Two of these parts, side by side with 92 mm between them, tie a tilt cylinder to the column of a glazing robot; the yearly need is 240. From the column's 25 mm cross pin as datum, they are joined by two cross plates that run from 82 to 148 mm ahead, with outer faces 38 mm above and below the pin's level, and these hold the cylinder. A small deck lies on top at 38 mm, from 110 to 190 mm ahead. An 18 mm crosswise tube, a stowing rail, is to be carried at 225 mm ahead and 41 mm below. The cylinder pulls forward with 41.6 kN, shared by the pair, and the link swings on the pin as the boom rises.

Each plate takes 20.8 kN in its own plane, which suits flat S355 cut by laser and welded. I choose 10 mm. On the 25 mm pin that is 83 MPa of bearing pressure. Beside the hole 51 mm of height remains: 20.8 kN / 510 mm² = 41 MPa.

The pull presses the pin against the rear of its hole. The plate runs 35 mm behind the centre, so two shear planes of 22.5 mm carry 46 MPa. The rear corners are rounded nearly to a half circle.

A height of 76 mm brings the edges flush with the cross plates and gives the deck a level seat up to 190 mm. From there the top slopes down, and only the lower part runs on to 245 mm. A notch of 9 mm radius in the bottom edge there seats the rail for welding.

The model, in CadQuery:

```python
"""Link fork."""

import cadquery as cq

PIN_D = 25
FORK_T = 10
LINK_HALF = 38
LINK_FORK_OUTLINE = [(-35, -LINK_HALF), (245, -LINK_HALF), (245, -12), (190, LINK_HALF), (-35, LINK_HALF)]
RAIL_D = 18
RAIL_AT = (225, -41)


result = (
    cq.Workplane("XY")
    .polyline(LINK_FORK_OUTLINE)
    .close()
    .extrude(FORK_T)
    .edges("|Z and <X")
    .fillet(37)
    .faces(">Z")
    .workplane(origin=(0, 0, 0))
    .hole(PIN_D)
    .pushPoints([RAIL_AT])
    .hole(RAIL_D)
)
```
